The wrist head joins the pitch joint of a small robot arm to its tool joint. Their axes cross squarely; that crossing is the datum.

On the pitch axis, 51 mm out, is the face of the hub that turns the head: 45 mm pilot entering 2 mm, eight M3 threads on a 39 mm circle, a 3 mm dowel at 19.5 mm radius. The forearm's fixed barrel begins 53.5 mm out.

On the tool axis, the tool drive's output face lies 92 mm out. The 80 mm tool flange that it turns begins 90 mm out. The drive goes in from that end. Its 74 mm flange bears 20 mm behind the output face, 72 mm out, with eight M3 on 68 mm and a dowel. Its 62 mm body, with board and plugs, reaches back to within 5 mm of the datum.

A part-round 62 mm circuit board also goes inside, on two M2.5 standoffs above the hub, on a 53 mm circle at 25° and 155°. Leads enter through the hub's centre. Either joint can give 37 N·m. Board and plugs must be reachable in a depot. 200 a year.

Drive, second board and hub screws must all be reached from somewhere. I shape the head as an 80 mm pipe bend on a 42 mm centre radius and leave the outside of the bend open, under a light cap on four M2.5 screws.

It is sand cast in A356, because a cored bend is awkward to mill and 200 a year won't pay for a die. Walls are 4 mm, but 2.7 mm round the drive's flange. The floor is 9.5 mm at its rim and 7.5 mm over the hub, spot-faced to leave 6 mm under the screw heads, with a 12 mm way for the leads. Two M2.5 threads in it take the board's standoffs. The drive sits on a 12 mm ledge.

The opening costs strength. I estimate about 100 MPa at 37 N·m, against a yield near 165 for the heat-treated alloy. That is acceptable for a rare peak but must be load tested. A small drilled mark at the pitch seam meets one on the forearm's barrel when the joint stands at −90°, with the tool axis square to the forearm. Set the joint's angle to −90° there, not to zero.

The part in FreeCAD (millimetres):

```python
"""Wrist head. The axes cross at the origin; the pitch hub lies toward -y, the tool drive toward +z."""

import FreeCAD as App
import Part
from FreeCAD import Vector
import math

J5_SEAM = 53
J6_SEAM = 90
SEAM = 0.5  # running gap between two links
SLIM = 40
THREADS = {2.5: (0.45, 2.05), 3: (0.5, 2.5)}  # pitch, tap drill
CLEAR = {3: 3.4}
LEAD = 0.4  # lead-in chamfer
DOWEL, DOWEL_L = 3, 8

# the module, size 17 short
FLANGE = 74
BODY = 62
HUB = 45
OUT_PCD = 39
OUT_N = 8
MOUNT_PCD = (FLANGE + BODY) / 2

PILOT = 2
MOUNT_AT = 20
MOUNT_N = 8
DOWEL_TURN = 90 / MOUNT_N  # degrees from the seat's x axis to the module's dowel, halfway to the first mounting screw
MOUNT_THREAD = 8.5
STANDOFF_THREAD = 5
BOARD_PCD = 53
WALL = 4
CAST_R = 3
SEAT_PLAY, LEDGE = 0.6, 12
FLOOR, OUT_GRIP, SPOT, WAY, WAY_SPOT = 9.5, 6, 6.5, 12, 16  # plate on the output hub, its screws' grip and spot face, cable way and its spot face
LUG, SCREW_IN, COVER_THREAD = 8, 3.5, 6  # cover screws
MARK_D = 1
MARK_OUT = 0.1
MARK_L = 3

# the bend
RADIUS = SLIM
BEND = 42
LEG_Y = J5_SEAM
LEG_Z = J6_SEAM - SEAM
EDGE = 43.5
STEP = 2
TONGUE = 4
TIP = 54
CORNERS = (8, 16, 4)  # radii of the cap's outline
SEAT = App.Placement(Vector(0, 0, J6_SEAM + PILOT), App.Rotation(Vector(0, 0, 1), -90))  # output face of the module inside it
FOOT = App.Placement(Vector(0, PILOT - J5_SEAM, 0), App.Rotation(Vector(1, 0, 0), -90))  # output face of the module that turns it

CAP_SCREWS = (-45, 0, 45)
TOOL_POSTS = (25, 155)


def polar(diameter, angles, z=0):
    return [Vector(diameter / 2 * math.cos(math.radians(a)), diameter / 2 * math.sin(math.radians(a)), z) for a in angles]


def circle_of(diameter, count, z=0):
    """A bolt circle. It straddles the x axis, which is left for the dowel."""
    return polar(diameter, [180 / count + 360 / count * k for k in range(count)], z)


def turned(corners):
    """A solid of revolution from corners (diameter, z)."""
    points = [Vector(d / 2, 0, z) for d, z in corners]
    face = Part.Face(Part.makePolygon(points + points[:1]))
    return face.revolve(Vector(0, 0, 0), Vector(0, 0, 1), 360)


def placed(shape, placement):
    return shape.transformed(placement.toMatrix())


def drilled_depth(d, thread):
    return thread + 3 * THREADS[d][0]


def tapped(d, thread):
    """A blind tapped hole, from z = 0 down."""
    core, deep = THREADS[d][1], drilled_depth(d, thread)
    return turned([(0, 0), (d, 0), (d, -thread), (core, -thread), (core, -deep), (0, -deep)])


def reamed(d, depth):
    """A blind dowel hole, from z = 0 down."""
    return turned([(0, 0), (d, 0), (d, -depth), (d - 0.2, -depth), (d - 0.2, -depth - 0.6), (0, -depth - 0.6)])


def module_seat(mouth):
    """The room for a module's flange in a barrel that ends mouth above the output face: recess, pilot bore, threads and dowel hole."""
    recess, through = FLANGE + SEAT_PLAY, MOUNT_AT + LEDGE + 1
    seat = turned([(0, mouth), (recess + 2 * LEAD, mouth), (recess, mouth - LEAD), (recess, -MOUNT_AT),
                   (BODY + 2 * LEAD, -MOUNT_AT), (BODY, -MOUNT_AT - LEAD), (BODY, -through), (0, -through)])
    holes = [tapped(3, MOUNT_THREAD).translated(p) for p in circle_of(MOUNT_PCD, MOUNT_N, -MOUNT_AT)]
    holes += [reamed(DOWEL, DOWEL_L / 2).translated(p) for p in polar(MOUNT_PCD, [DOWEL_TURN], -MOUNT_AT)]
    return seat.multiFuse(holes).removeSplitter()


def hub_seat(over):
    """What a link needs to sit on an output hub: pilot recess, screw holes with spot faces, dowel hole."""
    seat = turned([(0, -PILOT), (HUB + 2 * LEAD, -PILOT), (HUB, LEAD - PILOT), (HUB, 0), (0, 0)])
    holes = []
    for p in circle_of(OUT_PCD, OUT_N):
        holes.append(Part.makeCylinder(CLEAR[3] / 2, OUT_GRIP, p))
        holes.append(Part.makeCylinder(SPOT / 2, over, p + Vector(0, 0, OUT_GRIP)))
    dowel = reamed(DOWEL, DOWEL_L / 2 + 0.3).rotated(Vector(0, 0, 0), Vector(1, 0, 0), 180)
    holes.append(dowel.translated(Vector(OUT_PCD / 2, 0, 0)))
    return seat.multiFuse(holes).removeSplitter()


def cast_foot():
    """The same in a cast floor, with the cable way and a spot face for its bush."""
    way = turned([(0, 0), (WAY, 0), (WAY, OUT_GRIP), (WAY_SPOT, OUT_GRIP), (WAY_SPOT, FLOOR), (0, FLOOR)])
    return hub_seat(FLOOR - PILOT - OUT_GRIP).fuse(way).removeSplitter()


def pipe(radius):
    centre, axis = Vector(0, -BEND, BEND), Vector(-1, 0, 0)
    section = Part.Face(Part.Wire(Part.makeCircle(radius, Vector(0, 0, BEND))))
    elbow = section.revolve(centre, axis, 90)
    leg_z = section.extrude(Vector(0, 0, LEG_Z - BEND))
    leg_y = section.rotated(centre, axis, 90).extrude(Vector(0, BEND - LEG_Y, 0))
    return elbow.multiFuse([leg_z, leg_y]).removeSplitter()


def cap_zone(far=60):
    """A milled seam is square, and its two ends are the cap's seats."""
    corners = ((-EDGE, STEP), (-TONGUE, STEP), (-TONGUE, TIP))
    outline = [(-EDGE, -far), *corners, (far, TIP), (far, -far), (-EDGE, -far)]
    side = Part.Face(Part.makePolygon([Vector(-far, y, z) for y, z in outline]))
    zone = side.extrude(Vector(2 * far, 0, 0))
    for (y, z), radius in zip(corners, CORNERS):
        edges = [e for e in zone.Edges if e.CenterOfMass.distanceToPoint(Vector(0, y, z)) < 0.01]
        zone = zone.makeFillet(radius, edges)
    return zone


def cap_screws():
    """Each lengthwise screw's place on the seam: z toward its head."""
    r = RADIUS - SCREW_IN
    places = [App.Placement(Vector(r * math.sin(math.radians(a)), -EDGE, -r * math.cos(math.radians(a))),
                            App.Rotation(Vector(1, 0, 0), -90)) for a in CAP_SCREWS]
    return places + [App.Placement(Vector(0, r, TIP), App.Rotation(Vector(1, 0, 0), 180))]


def housing_room():
    """The cored inside of a bend, between the module's ledge and the floor on the driving hub."""
    top = SEAT.Base.z - MOUNT_AT - LEDGE
    floor = FOOT.Base.y + FLOOR - PILOT
    room = pipe(RADIUS - WALL)
    room = room.cut(Part.makeCylinder(RADIUS + 2, 2 * MOUNT_AT, Vector(0, 0, top)))
    room = room.cut(Part.makeCylinder(RADIUS + 2, 2 * MOUNT_AT, Vector(0, floor, 0), Vector(0, -1, 0)))
    room = room.removeSplitter()
    ends = [e for e in room.Edges if e.CenterOfMass.z > top - 0.01 or e.CenterOfMass.y < floor + 0.01]
    room = room.makeFillet(CAST_R, ends)
    # the stock round the cover screw in the tongue's seat
    lug = Part.makeCylinder(LUG / 2, 2 * LUG, Vector(0, RADIUS - SCREW_IN, TIP - LUG))
    return room.cut(lug)


def bend_housing():
    housing = pipe(RADIUS).cut(housing_room()).cut(cap_zone())
    housing = housing.cut(placed(module_seat(LEG_Z - SEAT.Base.z), SEAT))
    housing = housing.cut(placed(cast_foot(), FOOT))
    for at in cap_screws():
        housing = housing.cut(placed(tapped(2.5, COVER_THREAD), at))
    return housing


head = bend_housing()
for p in polar(BOARD_PCD, TOOL_POSTS, OUT_GRIP):
    spot = Part.makeCylinder(SPOT / 2, FLOOR - PILOT - OUT_GRIP, p)
    head = head.cut(placed(spot, FOOT))
    head = head.cut(placed(tapped(2.5, STANDOFF_THREAD).translated(p), FOOT))
mark = Part.makeCylinder(MARK_D / 2, MARK_L, Vector(0, -J5_SEAM, -SLIM - MARK_OUT), Vector(0, 1, 0))

result = head.cut(mark)
Part.show(result)
```
